Two angled cable sockets leave the side of a sealed servo motor on a small removable plate, so that their leads can be crimped outside before the motor is closed. From the centre of the motor's opening, which is 66 × 30 mm with corners of 14 mm radius, four M4 threads lie at ±34 mm across and ±19 mm along, and a 2 mm flat gasket goes between. Each socket has a body 26 mm square with its own face seal, a plug 27 mm across that points along the motor, and an M20 x 1.5 stub 11 mm long with a flat 9 mm from its axis, on the side away from the plug. A nut 24 mm across flats and 5 mm thick holds it from inside. Cables tug at the sockets as the machine moves, in halls with dust and splashes. Make 240 a year.

Both nuts must pass through the 66 × 30 mm opening. They are about 28 mm over their corners, so at 36 mm between sockets they span 64 mm and just fit. The same pitch leaves 9 mm between the plugs for fingers.

The plate is 6 mm thick, which with the 5 mm nut uses the whole 11 mm stub. It is laser cut from 6061-T6 at 80 × 50 mm, so the gasket gets a rim at least 7 mm wide around the opening.

Each socket hole is 20.3 mm with a flat, which stops a tugging cable from turning the socket and loosening its nut. Four countersunk holes keep the M4 heads flush beside the socket bodies.

The part in build123d (millimetres):

```python
"""Socket plate."""

from build123d import *

CLEAR = {3: 3.4, 4: 4.5, 5: 5.5, 6: 6.6, 8: 9, 10: 11, 12: 13.5}
SUNK_HEAD = 2.24  # ISO 10642: head over thread
ENTRY_SCREW = 6
SOCKET_THREAD = 20
SOCKET_FLAT = 9
SOCKET_PLAY = 0.3
OUTLET_L = 80
OUTLET_W = 50
OUTLET_T = 6
OUTLET_R = 4
OUTLET_APART = 36
OUTLET_SCREWS = [(x, y) for x in (-34, 34) for y in (-19, 19)]


def above(points, z):
    """Places on a face that looks up; features go down from it."""
    return Locations(*[(x, y, z) for x, y in points])


def flatted(play=0):
    """The section of a socket's thread; its flat keeps the socket from turning."""
    with BuildSketch() as section:
        Circle((SOCKET_THREAD + play) / 2)
        with Locations((0, -SOCKET_FLAT - play / 2)):
            Rectangle(SOCKET_THREAD, SOCKET_THREAD, align=(Align.CENTER, Align.MAX), mode=Mode.SUBTRACT)
    return section.sketch


def socket_panel(size, thickness, sockets, screws=()):
    hole = flatted(SOCKET_PLAY)
    with BuildSketch() as outline:
        RectangleRounded(*size)
        with Locations(*sockets):
            add(hole, mode=Mode.SUBTRACT)
        for place in screws:
            with Locations(place):
                Circle(CLEAR[ENTRY_SCREW] / 2, mode=Mode.SUBTRACT)
    extrude(outline.sketch, amount=thickness)


OUTLETS = [(-OUTLET_APART / 2, 0), (OUTLET_APART / 2, 0)]
OUTLET_SCREW = 4

with BuildPart() as plate:
    socket_panel((OUTLET_L, OUTLET_W, OUTLET_R), OUTLET_T, OUTLETS)
    with above(OUTLET_SCREWS, OUTLET_T):
        CounterSinkHole(CLEAR[OUTLET_SCREW] / 2, SUNK_HEAD * OUTLET_SCREW / 2, OUTLET_T, 90)

result = plate.part
```
